At the tip of a drone's arm, a navigation lamp needs its clear cover. It also takes knocks when the arm is folded and carried. Measure outboard from the end of the arm's barrel, which is 45 mm across.

- Carrier: its flange ends at 2.7 mm; a 37.4 mm collar holds an O-ring, 37 x 1.5 mm, centred at 4.3 mm.
- Lamp board: 33.4 mm across, its outer face at 7.1 mm, to be clamped by the cover.
- Screws: two 2.2 mm tapping screws from behind, 10.5 mm either side of the axis and level with it; their tips reach 13.6 mm.
- Below the barrel a nozzle plate hangs 32 to 37 mm from the axis, its end 18 mm inboard. That end is two ears with a notch between them; their tips lie 11 to 14 mm either side of the middle. Shield it from head-on knocks as far as practical.
- Light must leave outboard and sideways. Hose water, spray from the nozzles, sun, 30,000 a year.

Clear and tough together point to polycarbonate, injection moulded. It must be a UV-stabilised grade, since the plain one yellows and turns brittle in the sun. Solvents in some sprays can craze it: try moulded caps in the liquids to be used before the grade is settled.

The lens is a shallow cup with a rounded edge, 12.5 mm long with a 2.4 mm roof. Its bore over the O-ring is 39.8 mm. That leaves 1.2 mm for the 1.5 mm cord, a squeeze of a fifth, and the seal works radially, whatever the screws' force.

Two posts reach down to the board and clamp it. The rim starts at 3 mm, 0.3 mm off the flange, so the screws load the board and not the rim. The pilot holes run 7 mm deep, partly into the roof, and leave 1.4 mm of skin.

Nine ribs round the side, out to the barrel's diameter, take scrapes before the lens does. In the tenth place a fin, 33 mm wide, reaches 37 mm from the axis, in front of the nozzle plate. It covers the plate's whole thickness, and between its 2.5 mm corners the straight edge spans 14 mm either side of the middle, so it stands before both ears' tips. A fin 18 mm wide that reached 34 mm would stop 9 mm either side, before the notch: it would leave the tips bare, and 3 mm of the thickness too. The root starts 13 mm from the axis; from 17 mm, the fin's sides would miss the round lens. The ribs next to the fin rise from its outboard face. Two cored cells keep its walls at 1.7 mm, so it won't sink.

The part in CadQuery (millimetres):

```python
"""Lamp cap. Clear ribbed lens, with a hollow fin that guards the nozzle plate's end.

z = 0 is the rim, 3 mm outboard of the barrel's end. z runs outboard, y toward the nozzle plate; the screws lie on x."""

import math
import cadquery as cq

DRAFT = 2
BARREL_R = 22.5
BOARD_T = 1.6
MOULD_DRAFT = 1
COLLAR_R = (17.2, 18.7)
LAMP_BOARD_Z = 5.5
GLAND_R = 19.9
GLAND_Z = 3.3
GLAND_W = 2
POST_X = 10.5
POST_R = 2.5
POST_HOLE_DEPTH = 7
LENS_Z, LENS_R, LENS_L, LENS_WALL, LENS_EDGE = 3, 21.8, 12.5, 2.4, 3.2  # the rim stays off the flange: the posts clamp the board
LENS_RIBS, LENS_RIB_W, LENS_RIB_L = 10, 3.6, 12
GUARD_W, GUARD_TOP, GUARD_L, GUARD_OVERHANG, GUARD_WALL, GUARD_CORNER, GUARD_BLEND = 33, 37, 7, 2.5, 1.7, 2.5, 1.5  # covers both ears of the plate
GUARD_ROOT = 13  # low enough for the fin's sides to meet the round lens


def lean(height, angle=DRAFT):
    return height * math.tan(math.radians(angle))


def cone(bottom_r, top_r, height):
    return cq.Workplane(obj=cq.Solid.makeCone(bottom_r, top_r, height))


def guard_outline():
    return (
        cq.Sketch()
        .push([(0, (GUARD_ROOT + GUARD_TOP) / 2)])
        .rect(GUARD_W, GUARD_TOP - GUARD_ROOT)
        .reset()
        .vertices(">Y")
        .fillet(GUARD_CORNER)
        .reset()
    )


def guard_cells():
    return (
        cq.Sketch()
        .push([(0, (GUARD_TOP - GUARD_WALL) / 2)])
        .rect(GUARD_W - 2 * GUARD_WALL, GUARD_TOP - GUARD_WALL)
        .reset()
        .vertices(">Y")
        .fillet(GUARD_CORNER - GUARD_WALL)
        .reset()
        .rect(GUARD_WALL, 2 * GUARD_TOP, mode="s")
        .circle(LENS_R + 0.1, mode="s")
    )


inner, roof = COLLAR_R[1] + 0.3, LENS_L - LENS_WALL
post_z, gland = LAMP_BOARD_Z + BOARD_T - LENS_Z, GLAND_Z + GLAND_W - LENS_Z

cap = cone(LENS_R, LENS_R - lean(LENS_L), LENS_L).edges(">Z").fillet(LENS_EDGE)

rib_step = 360 / LENS_RIBS
rib_bars = (
    cq.Workplane("XY")
    .polarArray(BARREL_R - 1, 90 + rib_step, 360 - 2 * rib_step, LENS_RIBS - 1)
    .rect(5, LENS_RIB_W)
    .extrude(LENS_L, taper=DRAFT)
)
ribs = (
    cone(BARREL_R, BARREL_R - lean(LENS_RIB_L), LENS_RIB_L)
    .edges(">Z")
    .fillet(LENS_EDGE - 0.4)
    .intersect(rib_bars)
)
cap = cap.union(ribs)

fin = (
    cq.Workplane("XY")
    .placeSketch(guard_outline())
    .extrude(GUARD_L, taper=MOULD_DRAFT)
    .faces(">Z")
    .edges("not <Y")
    .fillet(GUARD_BLEND)
)
overhang = (
    cq.Workplane("XY")
    .placeSketch(guard_outline())
    .extrude(-GUARD_OVERHANG)
    .cut(cq.Workplane("XY").circle(BARREL_R + 0.2).extrude(-GUARD_OVERHANG))
    .cut(cq.Workplane("XY").placeSketch(guard_cells()).extrude(-GUARD_OVERHANG))
)
cap = cap.union(fin).union(overhang)
cap = cap.cut(
    cq.Workplane("XY").placeSketch(guard_cells()).extrude(GUARD_L - GUARD_WALL, taper=MOULD_DRAFT)
)

room = cone(inner, inner - lean(roof), roof).edges(">Z").fillet(LENS_EDGE - LENS_WALL)
gland_seat = (
    cq.Workplane("XZ")
    .polyline([(0, 0), (GLAND_R + 0.35, 0), (GLAND_R, 0.6), (GLAND_R, gland), (0, gland)])
    .close()
    .revolve(360, (0, 0, 0), (0, 1, 0))
)
cap = cap.cut(room).cut(gland_seat)

post = cone(POST_R - 0.2, POST_R - 0.2 + lean(roof - post_z, MOULD_DRAFT), roof - post_z)
for x in (-POST_X, POST_X):
    cap = cap.union(post.translate((x, 0, post_z)))
cap = cap.cut(
    cq.Workplane("XY", origin=(0, 0, post_z))
    .pushPoints([(-POST_X, 0), (POST_X, 0)])
    .circle(0.9)
    .extrude(POST_HOLE_DEPTH)
)

result = cap
```
